Between the end of a drone's arm and its spray nozzle goes a short stem; that is your part.

Take the outer face of the arm's end plate as datum. The plate is 10 mm thick with an M6 thread right through, and 4 mm behind it sits an electronic module that must not be touched. The nozzle is a bought one with a clamp for 10 mm rod. The clamp is 22 mm long and centred 24 mm from the datum.

The nozzle itself weighs little, but at two of the four the folded machine rests on a peg behind it. Set down hard, that pushes 80 N toward the arm on a line 39 mm below the stem's axis, about 3.1 N m of bending. The stem must be tightened firmly, since rotor vibration would loosen it. Farm chemicals drip on it. Yearly need: 800.

Bending at the thread settles the material. Behind the stem's shoulder the stud has a 4.6 mm neck with a section modulus of 9.6 mm³. If the shoulder gave no help, 3.1 N m would mean about 325 MPa. That is above the yield of 6061 but well within 7075-T6, so the stem is turned from 7075 bar and anodised.

The body is 9.95 mm across to enter the 10 mm clamp and 36 mm long, 1 mm past the clamp's outer end. The M6 stud is 9 mm long and stays inside the 10 mm plate, clear of the module. The 1.5 mm neck lets the thread run out, so the shoulder seats flat on the plate.

A 3 mm cross hole, 31.5 mm from the shoulder, takes a pin for tightening. It is used before the nozzle goes on, and the clamp then covers it. Small chamfers ease the thread and the clamp on.

CAD program (CadQuery, mm):

```python
"""Nozzle stem."""

import cadquery as cq

CLAMP_PLAY = 0.05
STEM_D = 10
STEM_L = 36
STEM_STUD = 9
STEM_NECK = 1.5
TOMMY_D = 3
TOMMY_IN = 4.5


def spun(profile):
    """A solid of revolution about z from (radius, height) corners."""
    return cq.Workplane("XZ").polyline(profile).close().revolve(360, (0, 0), (0, 1))


d = STEM_D - CLAMP_PLAY
length = STEM_L
stud = STEM_STUD

body = spun([(0, -stud), (2.3, -stud), (3, 0.7 - stud), (3, -STEM_NECK), (2.3, -STEM_NECK), (2.3, 0), (d / 2, 0), (d / 2, length - 0.5), (d / 2 - 0.5, length), (0, length)])
tommy = (
    cq.Workplane("XZ", origin=(0, 0, length - TOMMY_IN))
    .circle(TOMMY_D / 2)
    .extrude(d, both=True)
)

result = body.cut(tommy)  # takes the pin that tightens it
```
